- The lower of two plates between which the fingers of a robot's gripper swing. x runs forward from the rear face of the gripper's frame, y sideways from its centreline.
- Frame: 42 mm high, solid aluminium sides, 103 mm long. It is 82 mm wide at the rear and 96 mm at the front, and open in the middle for 21 mm either side.
- Finger pivots: 10 mm pins at x 158, y ±44 and x 144, y ±70, held in both plates.
- Stop for the drive's crosshead: a 10 mm pin at x 189, y 0.
- Loads: about 5 kN on a pivot pin and 7.4 kN on the stop, shared with the upper plate; a 30 kg payload held 438 mm ahead of the datum.
- The fingers must run parallel, so pins may not lean.
- Outdoor use, washed down. 40 a year.

Pins that stand square in two plates need holes in line more than they need thick plates. I laser-cut the outline from 5 mm 6061, screw both plates to the frame and ream the pin holes through the pair. The two then stay together as a set.

Half of a pivot's 5 kN on a 10 mm pin in 5 mm plate is 50 MPa of bearing pressure. The stop's half of 7.4 kN makes 74 MPa. Both are well under the alloy's yield, so thicker plate would only load the wrist.

The outline follows the frame, widens to 172 mm round the outer pivots, and narrows to a nose that reaches 13 mm past the stop's centre. Beside the outer pivots about 5 mm of metal remain at the sloping edge.

Six M5 countersunk screws, three a side, hold it to the frame's solid flanks. Tumbling rounds the cut edges before painting.

The model, in CadQuery:

```python
"""Gripper bottom plate. Here x starts 112 mm behind the rear face of the gripper's frame, and z at the frame's mid-height."""

import math
import cadquery as cq

ROLL_FLANGE = (102, 112)
FRAME_HALF = 21
GRIP_PLATE = 5
CRANK_AT = (270, 44)
LINK_OFFSET = (-14, 26)
FINGER_SWING = (-10, 52)
FORK_ANGLE = -111
SLOT_PIN_Y = 14
CROSSHEAD_NOSE = 8
CLEARANCE = {3: 3.4, 4: 4.5, 5: 5.5, 6: 6.6, 8: 9, 10: 11}

PLATE_FACE = FRAME_HALF + GRIP_PLATE
SCREW_SIZE = 5
PLATE_SCREWS = [(x, side * y) for x, y in ((152, 37.5), (177, 39.5), (202, 41)) for side in (-1, 1)]
FINGER_PIVOTS = [CRANK_AT, (CRANK_AT[0] + LINK_OFFSET[0], CRANK_AT[1] + LINK_OFFSET[1])]


def crosshead_pin_x(swing):
    return CRANK_AT[0] - (CRANK_AT[1] - SLOT_PIN_Y) / math.tan(math.radians(FORK_ANGLE + swing))


GRIP_STOP = round(crosshead_pin_x(FINGER_SWING[1])) + CROSSHEAD_NOSE + 5  # the pin that the crosshead meets when the jaws are open

# corners (x, y, radius) of one half of the outline
half = [(ROLL_FLANGE[1], 41, 2), (190, 48, 0), (250, 90, 14), (290, 52, 20), (GRIP_STOP + 13, 12, 10)]

part = (
    cq.Workplane("XY", origin=(0, 0, -PLATE_FACE))
    .polyline([(x, y) for x, y, _ in half] + [(x, -y) for x, y, _ in half[::-1]])
    .close()
    .extrude(GRIP_PLATE)
)
for x, _, radius in half:
    if radius:
        part = part.edges("|Z").filter(lambda e: abs(e.Center().x - x) < 0.01).fillet(radius)

result = (
    part.faces("<Z")
    .workplane(origin=(0, 0, -PLATE_FACE))
    .pushPoints([(x, side * y) for x, y in FINGER_PIVOTS for side in (-1, 1)] + [(GRIP_STOP, 0)])
    .hole(10)
    .faces("<Z")
    .workplane(origin=(0, 0, -PLATE_FACE))
    .pushPoints(PLATE_SCREWS)
    .cskHole(CLEARANCE[SCREW_SIZE], 2 * 1.12 * SCREW_SIZE, 90)
)
```
